A floor robot has one push button, low on its rear, used for on and off. This part is what the finger touches.

- Sits on a latching switch: square stem 3.3 mm, with 0.3 mm chamfers at its tip. When off, the tip is 4.3 mm inside the body's widest outline.
- The stem travels 2.5 mm and latches 1.5 mm in.
- Passes through a Ø7.4 mm hole in a 2.1 mm wall.
- When off, it must stand out far enough to find by touch, but less than 5 mm. When on, it must lie inside that outline, so that chair legs cannot switch the robot off.
- Dropped into the hole from inside before the switch is fitted, and must not fall out through it.
- Must stand a 50 N press.
- 50,000 a year.

The latch travel sets the length. At 7.2 mm long, with the stem 1.6 mm deep in its socket, the cap stands 1.3 mm proud when off. Latched 1.5 mm further in, it lies 0.2 mm inside the outline.

Its body is 6.8 mm across at the back and slightly slimmer at the front, which leaves at least 0.3 mm of play all round to absorb any offset between switch and hole. Two ears, 9.6 mm across and 1 mm thick, are too wide for the hole and keep the cap captive until the switch arrives.

The square socket is 0.06 mm tighter than the stem and has a flared mouth, so the cap presses on without glue. A 2.4 mm core behind the socket avoids a thick lump that would sink. That leaves 2.4 mm² for the stem's flat tip: 50 N gives about 20 MPa, which ABS stands. A shallow dimple guides the finger. It is moulded and parted at the back face, with no side movement.

The model, in build123d:

```python
"""Button cap. Its back face lies on z = 0, and +z points out of the body, toward the finger."""

from math import radians, tan
from build123d import *

WALL = 1.6
RIB = 1.0
FINE_DRAFT = 0.6  # ribs, bosses and bores
LEAD_IN = 0.3
BUTTON_D = 6.8
BUTTON_L = 7.2
BUTTON_SOCKET, BUTTON_EARS = 1.6, (9.6, 3)
SWITCH_STEM = 3.3


def lean(height, draft=FINE_DRAFT):
    return abs(height) * tan(radians(draft))


CENTRE = [(0, 0)]
CUT = Mode.SUBTRACT


def taper(sketch, z0, z1, draft=0, mode=Mode.ADD):
    """Extrudes a plan from z0 to z1; it narrows on the way by the draft."""
    faces = [Pos(0, 0, z0) * f for f in sketch.faces()]
    extrude([f if f.normal_at().Z * (z1 - z0) > 0 else -f for f in faces], abs(z1 - z0), taper=draft, mode=mode)


def pads(spots, width, length, z0, z1, draft=0, radius=0, mode=Mode.ADD):
    """Rectangular pads or pockets, of that size at z0."""
    with BuildSketch() as plan:
        with Locations(*spots):
            if radius:
                RectangleRounded(width, length, radius)
            else:
                Rectangle(width, length)
    taper(plan.sketch, z0, z1, draft, mode)


def turned(spots, profile, mode=Mode.ADD):
    """Round features, from their (radius, z) outline; a third number rounds that corner."""
    with BuildSketch(Plane.XZ) as half:
        Polygon(*[corner[:2] for corner in profile], align=None)
        for r, z, radius in (corner for corner in profile if len(corner) > 2):
            fillet(half.vertices().sort_by_distance((r, z))[0], radius)
    solid = revolve(half.sketch, Axis.Z, mode=Mode.PRIVATE)
    with Locations(*spots):
        add(solid, mode=mode)


def posts(spots, diameter, root, tip, draft=FINE_DRAFT, mode=Mode.ADD):
    """Drafted round posts, of that diameter at the tip."""
    turned(spots, [(0, root), (diameter / 2 + lean(tip - root, draft), root), (diameter / 2, tip), (0, tip)], mode)


with BuildPart() as cap:
    posts(CENTRE, BUTTON_D - 2 * lean(BUTTON_L), 0, BUTTON_L)
    fillet(cap.edges().group_by(Axis.Z)[-1], 0.6)
    pads(CENTRE, *BUTTON_EARS, 0, RIB, radius=0.5)  # ears that keep it captive behind the wall
    turned(CENTRE, [(0, BUTTON_L), (1.7, BUTTON_L), (1.2, BUTTON_L - 0.3), (0, BUTTON_L - 0.3)], CUT)  # dimple
    pads(CENTRE, SWITCH_STEM - 0.06, SWITCH_STEM - 0.06, 0, BUTTON_SOCKET, mode=CUT)  # grips the switch's stem
    pads(CENTRE, SWITCH_STEM + 0.5, SWITCH_STEM + 0.5, 0, LEAD_IN, 45, mode=CUT)
    posts(CENTRE, 2.4, BUTTON_SOCKET, BUTTON_L - WALL, mode=CUT)

result = cap.part
```
